This sliding jaw carries the right finger of a robot gripper; 300 a year. Take the hand's middle as x 0, the rear wall of the guide as y 0 and the drive axis as z 0. The aluminium housing's T-slot is 21 mm high from y 0 to 12, then 15 mm high to its front at y 21; grease arrives from below at x 24, y 6. The jaw travels from 0.5 mm inward to 5.6 mm outward. A wedge drives it by a hook 11 mm high and 3.5 mm thick on a 5 mm web 4 mm long, leaning 25° inward going forward, its inner face at x 9.9, y 0 when closed. A cover 2 mm thick lies on the housing, with a window from x 12.2 to 35.6. The finger's seat is at z 0.5, with 8 mm sleeves and M5 threads at x 8.8 and 22.8, y 36.8. The finger grips with about 155 N, 112 mm ahead of the guide's middle; jammed, it may see 1 kN. Chips and mist reach the front.

The finger's long lever makes this a bearing problem. The head is therefore 37 mm long in the guide, from x 1 to 38, to keep the reactions far apart.

Steel that slides on anodised aluminium must be hard and smooth: 16MnCr5, milled, case-hardened, ground on guide faces, hook slot and sleeve seats, and nickel plated against mist.

The head has 0.06 mm of play front to back, and the 14.94 mm neck has the same in height. The head's own height is 0.4 mm free, so only one pair of faces guides it up and down. Undercuts at the shoulders let the grinding wheel run out. A 2.5 mm hole and two grooves spread the grease.

The slanted T-slot is open at both ends, so a wheel can pass through. A stem 14.8 mm wide passes the cover's window, while the wider neck behind shuts it.

In front, a block 25 mm wide lies over the finger. Two countersunk holes take its screws, and 8 mm seats, 3.1 mm deep, place it.

CAD program (CadQuery, mm):

```python
"""Jaw right."""

import math
import cadquery as cq

CLEARANCE = {2: 2.2, 2.5: 2.9, 4: 4.5, 5: 5.5, 6: 6.6, 8: 9}
SUNK_HEAD = {2.5: (5.6, 1.5), 5: (10, 3)}  # diameter, key
LEAD = 0.5
SMALL_LEAD = 0.3
BODY_FRONT = 134
FEED_Y = 50
SHEET_T = 2
LID_PLAY = 0.2
AXIS_Z, COVER_T = 21, 10
HOUSING_Y = FEED_Y + COVER_T / 2
HOUSING_L = BODY_FRONT - SHEET_T - HOUSING_Y
GUIDE_Y, GUIDE_W, GUIDE_H, NECK_H = 56, 12, 21, 15
GUIDE_PLAY, FREE_PLAY = 0.06, 0.4  # the guide's hard anodising takes 0.025 of the first
UNDERCUT_W, UNDERCUT_DEPTH, UNDERCUT_R = 3, 0.8, 0.5  # run-out for the grinding wheel at the jaw's shoulders; the grease grooves are alike
GREASE_X = 24
GREASE_D = 2.5
WEDGE_Y = 46.5
WEDGE_L = 18
WEDGE_H = 11
WEDGE_WEB = 5
WEDGE_ANGLE = 25
SPINE = 1.5
HOOK_GAP = 4
HOOK_T = 3.5
HOOK_PLAY = 0.03
LIP_GAP = 0.3
RAMP_L = 1.5  # length of the lead-ins on the hooks and on the jaws' loaded ends
WEDGE_RATIO = math.tan(math.radians(WEDGE_ANGLE))
JAW_Y, JAW_END, LIP_X, NECK_X, JAW_BLOCK_Y = HOUSING_Y + GUIDE_Y, 38, 1, 5, 25
STEM_X, STEM_INNER_R, STEM_OUTER_R = 13.5, 1, 2.1  # where the jaw passes the wedge cover
JAW_X, JAW_W, JAW_FRONT = 15.8, 25, 154.2
FINGER_SCREW_Y, FINGER_SCREW_PITCH = 147.8, 14
FINGER_SCREW_X = [JAW_X - FINGER_SCREW_PITCH / 2, JAW_X + FINGER_SCREW_PITCH / 2]
FINGER_TOP = 19.5
HEEL, HEEL_H, HEEL_GAP = 6, 2, 0.3  # the finger's raised end under the jaw, which holds the threads
SLEEVE_D = 8
SLEEVE_SEAT = 3.1


def flank_x(offset, y):
    """x of the slanted face that lies so far out from the wedge's spine, y from the wedge's rear face."""
    return SPINE + offset / math.cos(math.radians(WEDGE_ANGLE)) + (WEDGE_L - y) * WEDGE_RATIO


def flank_y(offset, x):
    """Where that face reaches x."""
    return (flank_x(offset, 0) - x) / WEDGE_RATIO


def slant_band(inner, outer, y0, y1, shift=0):
    """Corners of the strip between two slanted faces; shift is where the wedge's rear face lies."""
    return [(flank_x(inner, y0 - shift), y0), (flank_x(outer, y0 - shift), y0), (flank_x(outer, y1 - shift), y1), (flank_x(inner, y1 - shift), y1)]


JAW_SHIFT = WEDGE_Y - GUIDE_Y
JAW_REAR, JAW_FACE, JAW_TIP = GUIDE_PLAY / 2, GUIDE_W - GUIDE_PLAY / 2, JAW_FRONT - JAW_Y
JAW_NECK_Y, JAW_SCREW_Y = HOUSING_L - LID_PLAY - GUIDE_Y, FINGER_SCREW_Y - JAW_Y
JAW_STEP_Y, JAW_STEP_Z = JAW_SCREW_Y - HEEL - HEEL_GAP, FINGER_TOP + HEEL_H - AXIS_Z
JAW_IN, JAW_OUT = JAW_X - JAW_W / 2, JAW_X + JAW_W / 2
JAW_HEAD = [(flank_x(LIP_GAP, JAW_REAR - JAW_SHIFT), JAW_REAR), (JAW_END - RAMP_L, JAW_REAR), (JAW_END, JAW_REAR + LEAD), (JAW_END, JAW_FACE),
            (LIP_X + LEAD, JAW_FACE), (LIP_X, JAW_FACE - LEAD), (LIP_X, flank_y(LIP_GAP, LIP_X) + JAW_SHIFT)]
JAW_NECK = [(NECK_X, JAW_FACE), (JAW_END, JAW_FACE), (JAW_END, JAW_NECK_Y), (JAW_OUT, JAW_NECK_Y), (JAW_OUT, JAW_TIP),
            (JAW_IN, JAW_TIP), (JAW_IN, JAW_BLOCK_Y), (STEM_X, JAW_BLOCK_Y), (STEM_X, JAW_NECK_Y), (NECK_X, JAW_NECK_Y)]
NECK_FILLETS = [(JAW_OUT, JAW_NECK_Y, STEM_OUTER_R), (STEM_X, JAW_BLOCK_Y, STEM_INNER_R), (STEM_X, JAW_NECK_Y, STEM_INNER_R)]


def slab(corners, half):
    """A plate with that outline, which reaches half its thickness above and below z = 0."""
    return cq.Workplane("XY", origin=(0, 0, -half)).polyline(corners).close().extrude(2 * half)


head, neck = (GUIDE_H - FREE_PLAY) / 2, (NECK_H - GUIDE_PLAY) / 2
stem = slab(JAW_NECK, neck)
for x, y, r in NECK_FILLETS:
    stem = stem.edges("|Z").edges(cq.selectors.NearestToPointSelector((x, y, 0))).fillet(r)
jaw = slab(JAW_HEAD, head).union(stem)

undercut = (
    cq.Workplane("XY", origin=(0, JAW_FACE + UNDERCUT_W / 2, 0))
    .box(JAW_END, UNDERCUT_W, 2 * UNDERCUT_DEPTH, centered=(False, True, True))
    .edges("|X").fillet(UNDERCUT_R)
)
# Grease goes through the head, and along a groove above and below to its running faces
groove = (
    cq.Workplane("XY", origin=(GREASE_X, 0, 0))
    .box(UNDERCUT_W, GUIDE_W, 2 * UNDERCUT_DEPTH, centered=(True, False, True))
    .edges("|Y").fillet(UNDERCUT_R)
)
for s in (-1, 1):
    jaw = jaw.cut(undercut.translate((0, 0, s * neck))).cut(groove.translate((0, 0, s * head)))
jaw = (
    jaw.copyWorkplane(cq.Workplane("XY", origin=(0, 0, head)))
    .pushPoints([(GREASE_X, GUIDE_W / 2)])
    .hole(GREASE_D)
)

# Slanted T-slot for the wedge's hook
jaw = jaw.cut(slab(slant_band(0, HOOK_GAP, 0, JAW_NECK_Y, JAW_SHIFT), (WEDGE_WEB + FREE_PLAY) / 2))
jaw = jaw.cut(slab(slant_band(HOOK_GAP - HOOK_PLAY, HOOK_GAP + HOOK_T + HOOK_PLAY, 0, JAW_NECK_Y, JAW_SHIFT), (WEDGE_H + FREE_PLAY) / 2))

# Seat for the finger
jaw = jaw.cut(
    cq.Workplane("XY", origin=(0, JAW_STEP_Y, JAW_STEP_Z - NECK_H))
    .box(JAW_END, JAW_TIP - JAW_STEP_Y, NECK_H, centered=False)
)
jaw = (
    jaw.copyWorkplane(cq.Workplane("XY", origin=(0, 0, neck)))
    .pushPoints([(x, JAW_SCREW_Y) for x in FINGER_SCREW_X])
    .cskHole(CLEARANCE[5], SUNK_HEAD[5][0], 90)
)
# The sleeves' bores look down, with the product's x and -y
jaw = (
    jaw.copyWorkplane(cq.Workplane(cq.Plane((0, 0, JAW_STEP_Z), (1, 0, 0), (0, 0, -1))))
    .pushPoints([(x, -JAW_SCREW_Y) for x in FINGER_SCREW_X])
    .cskHole(SLEEVE_D, SLEEVE_D + 2 * SMALL_LEAD, 90, SLEEVE_SEAT)
)

result = jaw
```
